Students open this lid to lift out a walking robot's battery, and charge through it when it is shut. It closes an L-shaped box along a flat seam. With x across, y up and the seam as zero depth, the box covers x = ±19 from y = -12.6 to 47, and x = -19 to -1.4 down to y = -33, with walls 1.3 mm thick. Past the seam stand the pack's back, by 1.7 mm, the edge of a charge board, by 2.9, and a charge socket 10 x 4.8 mm at (3.2, 41.6), whose mouth reaches 4.7. So do two switches in the lower leg, by 2.35 mm: their bodies are 8 mm wide, at y = -16.8 and -27.4, and run from x = -17.7 to -7.7. Four charge leads cross there from the pack to the charge board, between x = 9.3 and 12.8. Threads for M2 screws wait in the box at (-6.5, 42.6) and (-4.6, -22.1). The pack mustn't rattle in a fall. Build five a year.

Pack and charge board both stand proud of the seam, so the lid is a shallow tray and not a plate. It is 3 mm deep inside, with a 1.5 mm back.

That depth leaves 1.3 mm behind the pack. A 2 mm foam pad glued there is squeezed by 0.7 mm and holds the pack still. The charge board's edge stops 0.1 mm short of the back, so the closed lid keeps it in its grooves.

The socket looks out through a window with 0.2 mm of room all round, and the charger plugs in with the lid shut. Inside, a notch in the partition lets the charge leads pass.

Small pegs in two corners drop inside the box's walls with 0.3 mm of play and guide the lid on. The screws have only 0.2 mm round them, so they set its final place, and two are enough. Their heads sit 1.8 mm deep, where they can't catch.

The switches have too little room as drawn. Their bodies touch the lid's side wall at x = -17.7 and stand 0.1 mm from the lower screw's boss, whose side is at -7.6. A print can err by more, and then the lid won't shut. Each body needs a pocket with 0.4 mm of room all round, cut to the full 3 mm of depth; the side wall keeps 0.9 mm there.

It is printed in PA12: at five a year no mould pays, and the material gives before it cracks.

The part in FreeCAD (millimetres):

```python
"""Battery lid. A shallow tray; z = 0 is its seam."""

import FreeCAD as App
import Part
from FreeCAD import Vector

BOX_W = 38
BOX_LOW = -33
BOX_HIGH = 47
BOX_SEAM = 19
BOX_BACK = 22
BOX_WALL = 1.3
LID_T = 1.5
BOX_SILL, POD_EDGE = -12.6, -1.4      # lower edge of the battery's part of the box, and right edge of the pod for the switches
LID_SCREWS = ((-6.5, 42.6), (-4.6, -22.1))
LID_BOSS_D = 6
LID_SINK = 1.8
BATTERY = (34, 49, 13)
BATTERY_Y = 13.4
CHARGE_BOARD, CHARGE_X, CHARGE_Y, CHARGE_GUIDE, CHARGE_GROOVE, PARTITION_T, PRINT_GAP = (17, 14.2, 1), 5.7, 45, 2, 0.8, 0.8, 0.2
CHARGE_SOCKET = (-2.5, 2.6)
CHARGE_SOCKET_SIZE = (10, 7.7, 4.8)
CHARGE_NOTCH = (8.8, CHARGE_X + CHARGE_BOARD[0] / 2 - CHARGE_GROOVE)
Z = Vector(0, 0, 1)


def block(x0, x1, y0, y1, z0, z1):
    corner = Vector(min(x0, x1), min(y0, y1), min(z0, z1))
    return Part.makeBox(abs(x1 - x0), abs(y1 - y0), abs(z1 - z0), corner)


def drill(d, at, along, depth):
    return Part.makeCylinder(d / 2, depth, Vector(*at), along)


PACK_STOP = BATTERY_Y + BATTERY[1] / 2 + 0.3
BOX_INSIDE = BOX_W / 2 - BOX_WALL


def box_outline(height):
    outline = block(-BOX_W / 2, BOX_W / 2, BOX_SILL, BOX_HIGH, 0, height)
    outline = outline.fuse(block(-BOX_W / 2, POD_EDGE, BOX_LOW, 0, 0, height)).removeSplitter()
    inner_corner = Vector(POD_EDGE, BOX_SILL, height / 2)
    corners = [e for e in outline.Edges
               if abs(e.CenterOfMass.z - height / 2) < 0.01
               and e.CenterOfMass.distanceToPoint(inner_corner) > 0.1]
    return outline.makeFillet(1.5, corners)


def box_rooms(height):
    """The battery's room and the switches' pod, less the bosses of the lid's screws, the partition that stops the pack, and the guides of the charge board."""
    (width, _, thick), (boss_x, _) = CHARGE_BOARD, LID_SCREWS[0]
    left, right = (CHARGE_X + k * (width / 2 - CHARGE_GROOVE) for k in (-1, 1))
    rooms = block(-BOX_INSIDE, BOX_INSIDE, BOX_SILL + BOX_WALL, BOX_HIGH - BOX_WALL, 0, height)
    rooms = rooms.fuse(block(-BOX_INSIDE, POD_EDGE - BOX_WALL, BOX_LOW + BOX_WALL, BOX_SILL, 0, height))
    x, y = LID_SCREWS[1]
    rooms = rooms.cut(block(x - LID_BOSS_D / 2, x + LID_BOSS_D / 2,
                            y - LID_BOSS_D / 2 - 0.2, y + LID_BOSS_D / 2 + 0.2, 0, height))
    rooms = rooms.cut(block(-BOX_INSIDE, right, PACK_STOP, PACK_STOP + PARTITION_T, 0, height))
    rooms = rooms.cut(block(boss_x - LID_BOSS_D / 2, left, PACK_STOP, BOX_HIGH, 0, height))
    rooms = rooms.cut(block(right, right + CHARGE_GUIDE, PACK_STOP, BOX_HIGH, 0, height))
    board = block(CHARGE_X - width / 2 - PRINT_GAP, CHARGE_X + width / 2 + PRINT_GAP,
                  CHARGE_Y - thick - PRINT_GAP, CHARGE_Y + PRINT_GAP, 0, height)
    return rooms.fuse(board).removeSplitter()


depth = BOX_BACK - BOX_SEAM
lid = box_outline(depth + LID_T)
lid = lid.makeChamfer(0.5, [e for e in lid.Edges if e.CenterOfMass.z > depth + LID_T - 0.01])
lid = lid.makeChamfer(0.3, [e for e in lid.Edges if e.CenterOfMass.z < 0.01])
lid = lid.cut(box_rooms(depth))
for x, y in LID_SCREWS:
    lid = lid.cut(drill(2.4, (x, y, 0), Z, depth))
    lid = lid.cut(drill(4.4, (x, y, depth + LID_T), -Z, LID_SINK))
for x, y, k in ((BOX_INSIDE, BOX_HIGH - BOX_WALL, -1), (POD_EDGE - BOX_WALL, BOX_LOW + BOX_WALL, 1)):      # pegs that guide it on in two corners
    lid = lid.fuse(block(x - 2.3, x, y, y + k * 2.3, 0, depth))
    lid = lid.fuse(block(x - 2, x - 0.3, y + k * 0.3, y + k * 2.3, -1.5, 0))
width, _, height = CHARGE_SOCKET_SIZE
lid = lid.cut(block(*CHARGE_NOTCH, PACK_STOP, PACK_STOP + PARTITION_T, 0, depth))      # way for the charge leads
x, y = CHARGE_X + CHARGE_SOCKET[0], CHARGE_Y - CHARGE_BOARD[2] - height / 2      # window for the charge socket
lid = lid.cut(block(x - width / 2 - PRINT_GAP, x + width / 2 + PRINT_GAP,
                    y - height / 2 - PRINT_GAP, y + height / 2 + PRINT_GAP, depth, depth + LID_T))

result = lid.removeSplitter()
Part.show(result)
```
